Design the carrier for five sensor units on the back of a hand. X points to the fingers, Y to the little finger; the origin is the centre of the hand's arch.

Four units sit 45 mm from the origin, tilted 30° to the thumb, 0°, 30° and 60° the other way. Each is 22 mm wide at its foot. It slides on across the hand by a 45° dovetail groove: 15.8 mm mouth, 18.4 inside, 2.2 deep, 19 long, its closed end 8 mm past the seat's middle. A sprung edge in the groove, 7.7 mm thumbward of the seat's middle, must catch on something.

The thumb's unit has its own glued-in slide with an 8 mm square tenon. Its seat at (4, −42, 18) faces 82° thumbward from the top, turned 20° toward the wrist.

Below, 3 mm of padding lies on a hand of 37.6 mm radius. A 20 mm strap pulls with up to 40 N. A 2.5 mm elastic cord across the palm is held at both ends, 12 mm ahead of the origin and 4 mm above it. An 8.4 mm cable bundle is tied at the rear. 100 a year, worn for hours.

The units want flats and the hand wants a curve, so the plate is an arch with four flats outside and a 40.6 mm radius inside. It is 4.4 thick at the middle of each flat. I print it in PLA standing on its rear edge, so that the beads run along the arch, where the strap bends it. With the legs drawn together by 40 N, 46 mm below the crown, the 25 mm wide section sees 23 MPa at most.

Each flat has a dovetail 18 wide, 15.2 at the neck and 2 high, which leaves 0.2 of play. A ridge 0.7 high on it catches the sprung edge. The 45° flanks print without supports.

The thumb's flank has only an 8.4 mm square hole, because a dovetail there would stand at an angle to the layers. Both legs end in a 21 × 2.6 slot with a 3 mm bar for the strap. A slot at the rear takes the cable tie. A 3.5 mm hole near the front of each leg takes the elastic cord.

The part in CadQuery (millimetres):

```python
"""Hand plate."""

import math
import cadquery as cq

PLAY = 0.2  # a side, on printed slides
BASE_TO = 12.6
RING_W = 9.4
SLIDE_W, SLIDE_L, SLIDE_H, UNDERCUT = 18, 16, 2, 1.4  # the dovetail under each sensor unit
DETENT_H, DETENT_W, DETENT_L, DETENT_AT = 0.7, 4, 2.6, 6.5
BASE_MID = (BASE_TO - RING_W) / 2
ARCH_R, ARCH_PITCH, PLATE_FRONT, PLATE_END = 45, 30, 16, -5
PLATE_T = 4.4  # bears a pull of 40 N on the strap without help from the hand
PLATE_REAR, PLATE_CORNER = -SLIDE_W / 2, 4
FLANK_X, FLANK_S, FLANK_FOLD, FLANK_YAW = 4, 21, 52, 20  # the flank that aims the thumb's unit along the thumb
TENON_W = 8
STRAP_W = 20
BAR_H = 3
SLOT_H = 2.6
ELASTIC_D, ELASTIC_X, ELASTIC_Z = 2.5, 12, 4
TRAY_WALL = 2
TIE_W = 2.5
TIE_T = 1
TIE_BAR = TRAY_WALL
TIE_BAR_W = 5.4
TIE_SLOT = (TIE_T + 2 * PLAY, 2 * TIE_BAR_W, TIE_W + 2 * PLAY)
PLATE_TIE_Z = 6
FACETS = {
    digit: cq.Location((0, 0, 0), (1, 0, 0), (1 - k) * ARCH_PITCH) * cq.Location((0, 0, ARCH_R))
    for k, digit in enumerate(("Index", "Middle", "Ring", "Little"))
}
FLANK = (
    FACETS["Index"]
    * cq.Location((FLANK_X, -FLANK_S, 0), (1, 0, 0), FLANK_FOLD)
    * cq.Location((0, 0, 0), (0, 1, 0), -FLANK_YAW)
    * cq.Location((0, -RING_W - BASE_MID, 0))
)
TAIL_Y = ARCH_R / math.cos(math.radians(ARCH_PITCH / 2)) * math.sin(math.radians(2.5 * ARCH_PITCH))  # outside of the plate's far end
PLATE_TIE = (PLATE_REAR, TAIL_Y - TIE_BAR_W / 2 + PLAY, PLATE_TIE_Z)


def dovetail(play=0):
    """The outline of a slide, standing on y = 0."""
    wide, neck = SLIDE_W / 2 + play, SLIDE_W / 2 - UNDERCUT + play * 1.5
    side = [(neck, 0), (wide, wide - neck), (wide, SLIDE_H + play)]
    return side + [(-x, y) for x, y in reversed(side)]


def make_slide():
    """A dovetail pad with its detent, in a seat's frame."""
    detent = (
        cq.Workplane("YZ")
        .center(-DETENT_AT, SLIDE_H)
        .polyline([(-DETENT_L / 2, 0), (DETENT_L / 2, 0), (PLAY, DETENT_H), (-PLAY, DETENT_H)])
        .close()
        .extrude(DETENT_W / 2, both=True)
    )
    return cq.Workplane("XZ").polyline(dovetail()).close().extrude(SLIDE_L / 2, both=True).union(detent)


def across(place, y, z=0):
    """A point of a seat, seen along the hand."""
    p = (place * cq.Location((0, y, z))).toTuple()[0]
    return p[1], p[2]


def beyond_flank(offset=0):
    """All that lies outside of the flank's plane."""
    return cq.Workplane(cq.Plane(FLANK)).workplane(offset=offset).rect(6 * ARCH_R, 6 * ARCH_R).extrude(3 * ARCH_R)


half, inner = ARCH_R * math.tan(math.radians(ARCH_PITCH / 2)), ARCH_R - PLATE_T
rear, far = cq.Plane.named("YZ", origin=(PLATE_REAR, 0, 0)), -2 * FLANK_S
tail, toe = (inner, 0), across(FACETS["Index"], far)[0]
crest = across(FACETS["Index"], 0, -PLATE_T)
arch_mid = (inner * math.cos(math.radians(60)), inner * math.sin(math.radians(60)))

room = (
    cq.Workplane(rear)
    .moveTo(*crest)
    .lineTo(*across(FACETS["Index"], far, -PLATE_T))
    .lineTo(toe, PLATE_END)
    .lineTo(tail[0], PLATE_END)
    .lineTo(*tail)
    .threePointArc(arch_mid, crest)
    .close()
    .extrude(PLATE_FRONT - PLATE_REAR)
    .cut(beyond_flank(-PLATE_T))
)
fold = (FLANK * cq.Location((0, SLIDE_L, 0))).toTuple()[0]
room = room.edges(cq.selectors.NearestToPointSelector(fold)).fillet(5)

plate = (
    cq.Workplane(rear)
    .polyline(
        [(toe, PLATE_END), (TAIL_Y, PLATE_END)]
        + [across(facet, half) for facet in reversed(list(FACETS.values()))]
        + [across(FACETS["Index"], far)]
    )
    .close()
    .extrude(PLATE_FRONT - PLATE_REAR)
    .cut(beyond_flank())
    .cut(room)
)
for facet in FACETS.values():
    plate = plate.union(cq.Workplane(obj=make_slide().val().moved(facet)))

# takes the thumb slide's tenon
tenon = (
    cq.Workplane("XY")
    .box(TENON_W + 2 * PLAY, TENON_W + 2 * PLAY, 3 * PLATE_T)
    .rotate((0, 0, 0), (0, 0, 1), 45)
)
plate = plate.cut(cq.Workplane(obj=tenon.val().moved(FLANK)))

# rounded front corners, strap slots and holes for the elastic
corner = (
    cq.Workplane("XZ", origin=(PLATE_FRONT, 0, PLATE_END))
    .rect(2 * PLATE_CORNER, 2 * PLATE_CORNER)
    .extrude(2 * ARCH_R, both=True)
    .cut(
        cq.Workplane("XZ", origin=(PLATE_FRONT - PLATE_CORNER, 0, PLATE_END + PLATE_CORNER))
        .circle(PLATE_CORNER)
        .extrude(2 * ARCH_R, both=True)
    )
)
strap = (
    cq.Workplane("XZ", origin=((PLATE_REAR + PLATE_FRONT) / 2, 0, PLATE_END + BAR_H + SLOT_H / 2))
    .rect(STRAP_W + 1, SLOT_H)
    .extrude(2 * ARCH_R, both=True)
    .edges("|Y")
    .fillet(0.8)
)
elastic = (
    cq.Workplane("XZ", origin=(ELASTIC_X, 0, ELASTIC_Z))
    .circle(ELASTIC_D / 2 + 0.5)
    .extrude(2 * ARCH_R, both=True)
)
plate = plate.cut(corner).cut(strap).cut(elastic)

# for the cable bundle's tie
tie = cq.Workplane("XY").box(*TIE_SLOT, centered=(False, True, True)).translate((TIE_BAR, 0, 0)).translate(PLATE_TIE)
plate = plate.cut(tie)

result = plate
```
